Each driven wheel of a delivery robot hangs on a fixed shaft, which must be held against the underside of a steel arm.

- Shaft: 17 mm diameter, with a flat 7 mm above its axis that lies on the arm. It ends 16 mm inboard of the clamp's centre.
- Arm: 6 mm thick, with four M4 threads 8 mm either way along the shaft and 12.5 mm either side of it.
- The wheel's brake cover begins 18.5 mm outboard of the clamp's centre.
- The clamp comes out downwards through a 54 mm square window.
- Load: 210 N upwards at the tyre, 56 mm outboard; motor torque up to 9 N m.
- The shaft must seat without play whatever the tolerance of the clamp.
- 6,000 a year.

A round shaft in a round bore fits only if both are accurate, so I seat it in a 90 degree vee, which touches it on two lines at any tolerance. The slot's walls and floor stand 0.4 mm clear of the shaft. The section is constant, so it is extruded in 6061-T6, sawn to 30 mm and drilled.

The block is 46 mm wide and 25.5 mm high, and stops 0.5 mm short of the arm, so the screws press on the shaft and not on the block's top. At 2 N m an M4 screw pulls about 2.5 kN, 10 kN for four. The motor's 9 N m puts about 1.9 kN on the edge of the flat, which is 4.8 mm off centre.

The screws stand close to the shaft because they also draw the arm down over the flat. That leaves 1.35 mm of wall between hole and slot.

CAD program (build123d, mm):

```python
"""Axle clamp. The motor's shaft lies in a 90 degree vee, clear of the slot's walls and floor.

The shaft's axis is the X axis, with the arm above it. X counts outboard from the robot's middle, so the clamp's centre is at X = 134.
"""

import math
from build123d import *

def mirrored(*spots):
    return [(side * x, *rest) for x, *rest in spots for side in (-1, 1)]


def corners(x, y, about=(0, 0)):
    return [(about[0] + u, about[1] + v) for u, v in mirrored((x, -y), (x, y))]


M4_CLEAR = 4.5
FAR = 400  # reach of cuts that go right through
SHAFT_D = 17
SHAFT_FLAT = 7
CLAMP, CLAMP_X, CLAMP_GAP, CLAMP_PLAY = (30, 46, 25.5), 134, 0.5, 0.4
CLAMP_SCREWS = corners(8, 12.5, (CLAMP_X, 0))  # M4, tightened to 2 N m and close to the shaft, since they draw the arm over its flat


def holes(places, d, deep=2 * FAR):
    with Locations(*places):
        Cylinder(d / 2, 2 * deep, mode=Mode.SUBTRACT)


wall, apex = SHAFT_D / 2 + CLAMP_PLAY, SHAFT_D / math.sqrt(2)
side = [(wall, SHAFT_D), (wall, wall - apex), (apex - wall, -wall)]
with BuildPart() as clamp:
    with BuildSketch(Plane.YZ.offset(CLAMP_X)) as section:
        with Locations((0, SHAFT_FLAT - CLAMP_GAP)):
            Rectangle(*CLAMP[1:], align=(Align.CENTER, Align.MAX))
        Polygon(*side[::-1], *[(-y, z) for y, z in side], align=None, mode=Mode.SUBTRACT)
        fillet(section.vertices(), 1.5)
    extrude(amount=CLAMP[0] / 2, both=True)
    holes(CLAMP_SCREWS, M4_CLEAR)

result = clamp.part
```
